A toy quadcopter's camera hangs from this plate, which itself hangs on four soft dampers; from below it should look like part of a motorised mount. The datum is the aircraft's centre at the plate's underside, y forward.

The dampers sit at x ±20, y -17.5 and 28, with necks 6 mm across and 1.2 mm long under 13 mm balls. The camera's arm ends in a tenon of 2.8 x 9 mm, 4.4 mm high, at (24.2, -1.4), to be glued. The camera and mount weigh 0.15 N, 28 mm to the side of the tenon; allow ten times that in a landing. Screws at (±10.5, -15.8) and (±10.5, 26.3), in the plate 8.8 mm above, must be reached from below. The camera swings up to 2.4 mm below the datum, and its aerial, 4 mm across at the tip, passes up through it at x -4, y -18 to 5. Yearly need: 100,000.

The camera's weight acts far to one side, so the plate has to resist twisting as well as hold four dampers.

It is an ABS moulding, 1.2 mm thick to suit the damper necks, cut to an X. The hollows of the X leave the four screws free from below. Each eye has a chamfer on top that leads the damper in.

An outrigger carries a socket round the tenon, 4.4 mm high with walls of about 1.1 mm, and 0.15 mm is left for glue. In a landing the moment is 1.5 N x 28 mm = 42 N·mm. Ribs that rise 2.8 mm above the plate lead it from the socket toward the dampers; they stand on top, where there is room. They are 0.7 mm thick at the foot, with root radii of 0.3 mm: ribs of 1.2 mm, as thick as the plate, would leave sink marks on the underside, which is the side that shows. With the thin ribs the outrigger still carries the 42 N·mm at about 8 N/mm², where ABS stands about 40.

A shallow dish, 20 mm across, imitates a yaw motor. It goes down only 1.6 mm, so the camera clears it by 0.8 mm. A notch 6 mm wide and about 16 mm long, open to the rear hollow, lets the aerial through.

CAD program (build123d, mm):

```python
"""Gimbal plate."""

import math
from build123d import *

WALL = 0.9
DRAFT = 1
ROOT = WALL / 2
WAIST = 40
LEAD_IN = 0.3
DAMPERS = [(x, y) for x in (-20, 20) for y in (-17.5, 28)]
PLATE_T = 1.2
EAR_R = 5.4
EAR_HOLE = 6
DISH_D, DISH_DEEP = 20, 1.6
MOUNT_PAD = (0, 5)
PIVOT = (-4, -1.4, -60.5)
HANGER_X = 26.8
HANGER_ARM, TENON_W, GLUE, RIB_TOP = 2.8, 9, 0.15, 4.4
AERIAL_AT = (0, 4.5)


def tan(degrees):
    return math.tan(math.radians(degrees))


def post(x, y, root, tip, d, draft=DRAFT):
    """A boss or a core pin along z: d across at its tip, and wider toward its root."""
    height, base = abs(tip - root), Plane((x, y, root), x_dir=(0.6, 0.8, 0), z_dir=(0, 0, tip - root))
    return Solid.make_cone(d / 2 + height * tan(draft), d / 2, height, base) if draft else Solid.make_cylinder(d / 2, height, base)


def drafted(x, y, root, tip, wide, long, corner=0):
    """A rectangular boss or core along z, wide by long at its tip."""
    more = 2 * abs(tip - root) * tan(DRAFT)
    with BuildPart() as part:
        with BuildSketch(Plane((x, y, root))):
            Rectangle(wide + more, long + more)
        raised(tip - root, DRAFT)
        if corner:
            fillet(part.edges().group_by(Axis.Z)[1], corner)
    return part.part


def rib(a, b, root, tip, t, draft=DRAFT):
    """A rib with round ends from a to b, t thick at its tip."""
    with BuildPart() as part:
        with BuildSketch(Plane.XY.offset(root)):
            SlotCenterPoint(((a[0] + b[0]) / 2, (a[1] + b[1]) / 2), b, t + 2 * abs(tip - root) * tan(draft))
        raised(tip - root, draft)
    return part.part


def raised(height, draft, mode=Mode.ADD):
    """Extrudes the sketch just drawn, up or down, narrowing by the draft."""
    return extrude(amount=abs(height), dir=(0, 0, math.copysign(1, height)), taper=draft, mode=mode)


def rooted(part, features, radius=ROOT, mode=Mode.SUBTRACT, tip=None):
    """Stands ribs or bosses in a shell's hollow, or adds them to a wall, and rounds their roots. Edges at the height tip stay sharp; with no tip given, all new edges are rounded."""
    add(features, mode=mode)
    if radius:
        fillet([edge for edge in part.edges(Select.NEW) if tip is None or abs(edge.center().Z - tip) > 0.01], radius)


def rounded(corners):
    """A closed outline through corners (x, y, radius)."""
    with BuildSketch() as sketch:
        with BuildLine():
            Polyline(*(c[:2] for c in corners), close=True)
        make_face()
        for x, y, r in corners:
            if r:
                fillet(sketch.vertices().sort_by_distance((x, y, 0))[0], r)
    return sketch.sketch


def plate_outline():
    """An X with an eye for a damper at each end."""
    (left, rear), (right, front) = DAMPERS[0], DAMPERS[-1]
    middle = (rear + front) / 2
    with BuildSketch() as sketch:
        with Locations((0, middle)):
            Rectangle(right - left, front - rear)
        with Locations((0, rear - 15), (0, front + 15)):
            Circle(22.5, mode=Mode.SUBTRACT)
        with Locations((left - 21, middle), (right + 21, middle)):
            Circle(28, mode=Mode.SUBTRACT)
        with Locations(*DAMPERS):
            Circle(EAR_R)
            Circle(EAR_HOLE / 2, mode=Mode.SUBTRACT)
    return sketch.sketch


def eye_chamfers(face, way):
    """The lead-ins of the dampers' flanges."""
    return [post(x, y, face, face + way * LEAD_IN, EAR_HOLE, 45) for x, y in DAMPERS]


x, y = PIVOT[0] + HANGER_X + HANGER_ARM / 2, PIVOT[1]
wide, long, root = HANGER_ARM + 2 * PLATE_T, TENON_W + 2 * PLATE_T, PLATE_T / 2
# Ribs from the hanger's socket toward the dampers, 0.7 thick at the foot so that no sink marks show below
ribs = [((side * 11.5, -11.5), (side * 11.5, 22)) for side in (-1, 1)] + [((-11.5, 17.5), (11.5, 17.5)), ((x, y - TENON_W / 3), (1, -7)), ((x, y + TENON_W / 3), (11.5, 6))]
with BuildPart() as plate:
    Box(2 * WAIST, 2 * WAIST, PLATE_T, align=(Align.CENTER, Align.CENTER, Align.MIN))
    add([drafted(x, y, root, RIB_TOP, wide, long, root), *(rib(a, b, root, RIB_TOP - 0.4, 0.6) for a, b in ribs)])
    fillet(plate.edges(Select.NEW).filter_by_position(Axis.Z, PLATE_T - 0.01, PLATE_T + 0.01), root / 2)
    with BuildSketch():
        add(plate_outline())
        add(rounded([(8, y - 7.5, 0), (x + wide / 2 + 0.5, y - 6.5, 1), (x + wide / 2 + 0.5, y + 6.5, 1), (8, y + 14, 0)]))  # outrigger for the hanger
    extrude(amount=RIB_TOP, mode=Mode.INTERSECT)
    rooted(plate, post(*MOUNT_PAD, root, -DISH_DEEP, DISH_D, 3), root, Mode.ADD)  # imitation yaw motor
    add(post(*MOUNT_PAD, PLATE_T, PLATE_T - DISH_DEEP, DISH_D - 2 * PLATE_T, 3), mode=Mode.SUBTRACT)
    fillet(plate.edges(Select.LAST).sort_by(Axis.Z)[0], root)
    add([drafted(x, y, 0, RIB_TOP, HANGER_ARM + GLUE, TENON_W + GLUE), *eye_chamfers(PLATE_T, -1)], mode=Mode.SUBTRACT)
    with BuildSketch(Plane.XY.offset(-2)):  # way for the aerial
        with Locations((PIVOT[0] + AERIAL_AT[0], -7)):
            SlotOverall(26, 6, rotation=90)
    extrude(amount=2 + PLATE_T, mode=Mode.SUBTRACT)

result = plate.part
```
